Each front wheel of a driverless forklift runs in a fork; this is the fork's inner leg. Datum: y forward from the truck's rear, z up from the floor.

- A bulkhead, y 778 to 790, has slots 15.3 wide and 40.3 high at z 140 and 330. Behind its front face, the base plate's underside is at z 60.
- The Ø270 wheel turns on a Ø40 axle at y 965, z 135. This leg takes 7.9 kN.
- A 170 N m brake bolts to it: four M8 screws on a 75 mm radius at 45°, and two M8 release screws at that radius, above and below the axle. Its lead leaves at y 890, z 135, through an 18 mm grommet.
- A scanner inboard looks forward past the leg, with its beam at z 124 to 172. Guards up to z 292 are welded beside it.
- Pallets reach back to y 1,110.
- Lashing hooks need a 30 mm eye.

120 a year.

All the interfaces lie in one plane, so the leg is a single 15 mm S355 plate, laser-cut, with the axle hole bored afterwards. Two tenons, 40 mm high and 10 mm deep, place it in the bulkhead's slots before welding.

At the bulkhead the plate is 360 mm deep. The wheel's lever there is 175 mm, so bending is 7,900 × 175 / 324,000 = 4 MPa. The axle presses its hole with 7,900 / (40 × 15) = 13 MPa. From that root the top edge slopes down to z 292, level with the scanner's guards.

The nose runs forward to y 1,105, 5 mm short of a pallet, so that it shields the scanner. A notch from z 112 to 184 lets the beam out with 12 mm to spare above and below.

The foot stops 13 mm above the floor, and a tail runs back under the base plate to y 708 for a second weld. The lashing eye sits at y 860, z 335, above the wheel.

CAD program (FreeCAD, mm):

```python
"""Wheel plate."""

import math
import FreeCAD as App
import Part
from FreeCAD import Vector

CLEAR = {3: 3.4, 4: 4.5, 5: 5.5, 6: 6.6, 8: 9, 10: 11, 12: 13.5, 16: 17.5}  # ISO 273 clearance holes


def ring_of(count, radius, first=0, centre=(0, 0)):
    turns = [math.radians(first + 360 * k / count) for k in range(count)]
    return [(centre[0] + radius * math.cos(a), centre[1] + radius * math.sin(a)) for a in turns]


BELLY = 60
LEAD_D = 18
BULKHEAD_Y, BULKHEAD_T = 790, 12
BAY_FRONT = BULKHEAD_Y - BULKHEAD_T
TOW_EYE_D = 30
FRONT_EYE = (860, 335)
AXLE_Y = 965
WHEEL_R = 135
CHEEK_FOOT = 10
CHEEK_REAR = 705
BOX_FOOT = CHEEK_FOOT + 3
BOX_REAR = CHEEK_REAR + 3
WHEEL_PLATE_T = 15
WHEEL_PLATE_NOSE = 1105
GUSSET_Z = 420
TENON_Z = (140, 330)
TENON_H = 40
AXLE_D = 40
WHEEL_BRAKE_FIXING = ring_of(4, 75, 45)
WHEEL_BRAKE_LEAD = (AXLE_Y - 75, WHEEL_R)
WHEEL_BRAKE_RELEASE = ring_of(2, 75, 90)
FENDER_T = 20
FENDER_Z = (83, 272)
BEAM_NOTCH_Y, BEAM_NOTCH_Z = 1070, (112, 184)


def about(centre, points):
    return [(centre[0] + u, centre[1] + v) for u, v in points]


def span(xs, ys, radius=0):
    """A block of the plate's thickness between two x and two y."""
    block = Part.makeBox(xs[1] - xs[0], ys[1] - ys[0], WHEEL_PLATE_T, Vector(xs[0], ys[0], 0))
    if radius:
        block = block.makeFillet(radius, [e for e in block.Edges if e.BoundBox.ZLength > WHEEL_PLATE_T / 2])
    return block


def holes(points, d):
    return [Part.makeCylinder(d / 2, WHEEL_PLATE_T, Vector(x, y, 0)) for x, y in points]


def make_wheel_plate():
    """Inner leg of the load wheel's fork. Two tenons place it in the bulkhead; its nose shields the front scanner, and is notched for the beam.
    Drawn flat: x here is the truck's y, y is its z, and the thickness runs along z."""
    brow = FENDER_Z[1] + FENDER_T
    outline = [(BOX_REAR, BOX_FOOT), (WHEEL_PLATE_NOSE, BOX_FOOT), (WHEEL_PLATE_NOSE, brow), (1000, brow), (BULKHEAD_Y + 25, GUSSET_Z),
               (BULKHEAD_Y, GUSSET_Z), (BULKHEAD_Y, BELLY), (BOX_REAR, BELLY)]
    wire = Part.makePolygon([Vector(x, y, 0) for x, y in outline + outline[:1]])
    plate = Part.Face(wire).extrude(Vector(0, 0, WHEEL_PLATE_T))
    tenons = [span((BAY_FRONT + 2, BULKHEAD_Y), (z - TENON_H / 2, z + TENON_H / 2)) for z in TENON_Z]
    plate = plate.fuse(tenons).removeSplitter()

    cuts = [span((BEAM_NOTCH_Y, 2 * WHEEL_PLATE_NOSE), BEAM_NOTCH_Z, 8)]
    cuts += holes([(AXLE_Y, WHEEL_R)], AXLE_D)
    cuts += holes(about((AXLE_Y, WHEEL_R), WHEEL_BRAKE_FIXING + WHEEL_BRAKE_RELEASE), CLEAR[8])
    cuts += holes([WHEEL_BRAKE_LEAD], LEAD_D)
    cuts += holes([FRONT_EYE], TOW_EYE_D)
    return plate.cut(cuts)


result = make_wheel_plate()
Part.show(result)
```
